This closes the top of a hair straightener's cord end, over live contacts. Millimetres from the hinge axis: x toward the tip, z up.

- Lower shell: seam at z -9, climbing from x -22 through (-19, -3). Half width 17 at x -6, curving to 12 at x -34; the tail is round about z -9. A solid ring, 12.3 to 21.7 across, faces the cover at x -34.
- Shell bosses for 2.2 mm screws (head 4.2 x 1.8): x -23, y ±8.4, tops at z -5.7.
- Contact bay walls: y ±11.9, tops at z -6.6. The next cover starts at x -9.4.
- Cord plug, on the tail's axis: 9 mm neck from x -34.2 to -32, then a 12 mm flange; pull 30 N rearward. Contacts push its 4.2 mm nose up with 3 N; it is free at x -19.5.
- The moving arm's heel must stop here, sloping 12.5 degrees down to x -26.3, z -1.5. It strikes with about 230 N.

Quantity: 200,000 a year.

The cover has to enclose live metal, hold the cord and take a blow, so I mould it in flame-retardant PBT-GF30 with a 1.6 mm skin, and paint it.

Its roof slopes at 12.5 degrees, so the heel lands flat. The two screw tubes, 7 mm across, stand under the heel's end and pass the blow down to the shell's bosses. The screw heads sit in wells, at least 1.3 mm below the heel.

The rear wall is a fork with a 4.65 mm radius round the plug's neck. Under a 30 N pull the flange presses on this wall, and the wall can lean on the shell's ring 0.15 mm behind it. The bearing stress is about 1.3 MPa.

Forward of the seam a hood runs to x -10, with its lower edge at z -6.5, just over the bay walls. A small rib inside ends 0.1 mm above the plug's nose and holds it down on the contacts. Everything draws straight up and down, with no side cores.

CAD program (CadQuery, mm):

```python
"""Cord cover."""

import math
import cadquery as cq

OPEN = 12.5
SKIN = 1.6
RIB = 1.2
PLAY = 0.15
TOP, DEEP = 12, -22  # above and below all that is moulded
HALF = 17
TIP = 227.6
TAPER_FROM = -6
CONTROL_RIM = -3
VENTED_RIM = -4.2
TAIL = -34
TAIL_Z = -9
TAIL_R = 12
HEEL = -26
SEAM = [(-22, TAIL_Z), (-19, CONTROL_RIM)]
CLEAR = 2.5
WELL_D = 4.8
WELL_FLOOR = 1.3
TUBE_D = 7
CORD_SCREWS = [(-23, y, -4.4) for y in (-8.4, 8.4)]
NECK_D = 9
HOOD_END = -10
HOOD_HALF = 12.8
HOOD_Z = -6.5
NOSE_D, NOSE_X, NOSE_PLAY = 4.2, -19.5, 0.1  # the plug's nose runs between two steadies here, which keep it on both leaves


def tan(angle):
    return math.tan(math.radians(angle))


# the moving arm, seen from the arm that carries this cover
SWING = cq.Location((0, 0, 0), (0, 1, 0), -OPEN) * cq.Location((0, 0, 0), (1, 0, 0), 180)


def post(x, y, length, width, end, root=DEEP, draft=0.5):
    """A rib with draft from its root, of these sizes at its free end."""
    height = abs(end - root)
    return (
        cq.Workplane(cq.Plane((x, y, root), (1, 0, 0), (0, 0, end - root)))
        .rect(length + 2 * height * tan(draft), width + 2 * height * tan(draft))
        .extrude(height, taper=draft)
    )


def peg(x, y, d, end, root=DEEP, draft=0.6):
    """A round boss with draft from its root, d across at its free end."""
    height = abs(end - root)
    cone = cq.Solid.makeCone(
        d / 2 + height * tan(draft), d / 2, height, cq.Vector(x, y, root), cq.Vector(0, 0, end - root)
    )
    return cq.Workplane(obj=cone)


def well(x, y, seat):
    """The recess for a screw's head, and the hole through its floor."""
    hole = cq.Workplane("XY", origin=(x, y, seat - 2)).circle(CLEAR / 2).extrude(3)
    return peg(x, y, WELL_D, seat, TOP).union(hole)


def plan_half(x):
    """Half the arm's width at x, where it tapers in an arc to the tail."""
    drop = HALF - TAIL_R
    radius = ((TAPER_FROM - TAIL) ** 2 + drop**2) / (2 * drop)
    return HALF - radius + math.sqrt(radius**2 - (x - TAPER_FROM) ** 2)


def under(line):
    """All that lies under a line in side view."""
    return (
        cq.Workplane("XZ")
        .polyline([(line[0][0], -50), (TIP + 30, -50), (TIP + 30, line[-1][1]), *reversed(line)])
        .close()
        .extrude(50, both=True)
    )


def tail_form(inset, end):
    """The upper half of the round tail, made smaller by inset."""
    middle = (TAIL + end) / 2
    return (
        cq.Workplane("XY", origin=(0, 0, TAIL_Z))
        .moveTo(TAIL, 0)
        .lineTo(TAIL, TAIL_R - inset)
        .threePointArc((middle, plan_half(middle) - inset), (end, plan_half(end) - inset))
        .lineTo(end, 0)
        .close()
        .revolve(180, (0, 0, 0), (1, 0, 0))
        .cut(post(TAIL + PLAY + inset - 5, 0, 10, 50, TAIL_Z - 1, TOP))
    )


def heel_room(grow=0):
    """The room that the heel takes when the iron is open."""
    room = cq.Workplane("XY", origin=(HEEL - 0.4 - grow, 0, VENTED_RIM + grow - 30)).box(
        50, 50, 30, centered=(False, True, False)
    )
    return cq.Workplane(obj=room.val().moved(SWING))


def seam_line():
    """The cord cover's lower edge: level with the tail's axis, then up the shell's slope."""
    (x0, z0), (x1, z1) = SEAM
    return [(-70, z0), (x0 - 0.1, z0), (x0 - 0.1 + (x1 - x0) * (TOP - z0) / (z1 - z0), TOP)]


hood_from = SEAM[0][0]
room = (
    tail_form(SKIN, hood_from + 0.5)
    .union(
        post(
            (hood_from - 1 + HOOD_END - SKIN) / 2,
            0,
            HOOD_END - SKIN - hood_from + 1,
            2 * (HOOD_HALF - SKIN) - 0.2,
            TOP,
        )
    )
    .cut(heel_room(SKIN))
)
for x, y, seat in CORD_SCREWS:
    room = room.cut(peg(x, y, TUBE_D, seat - WELL_FLOOR, TOP))

cover = tail_form(0, HOOD_END - SKIN).cut(under(seam_line()))
# hood over the contacts, with a front wall that faces the next cover
cover = cover.union(post((hood_from + HOOD_END) / 2, 0, HOOD_END - hood_from, 2 * HOOD_HALF, HOOD_Z, TOP))
cover = cover.cut(room)
# upper steady of the plug's nose
cover = cover.union(post(NOSE_X, 0, RIB - 0.2, NOSE_D, TAIL_Z + NOSE_D / 2 + NOSE_PLAY, TOP))
cover = cover.cut(heel_room())
for screw in CORD_SCREWS:
    cover = cover.cut(well(*screw))
# the rear wall is a fork in the neck of the plug
cover = cover.cut(
    cq.Workplane("YZ", origin=(TAIL, 0, TAIL_Z)).circle(NECK_D / 2 + PLAY).extrude(3, both=True)
)

result = cover
```
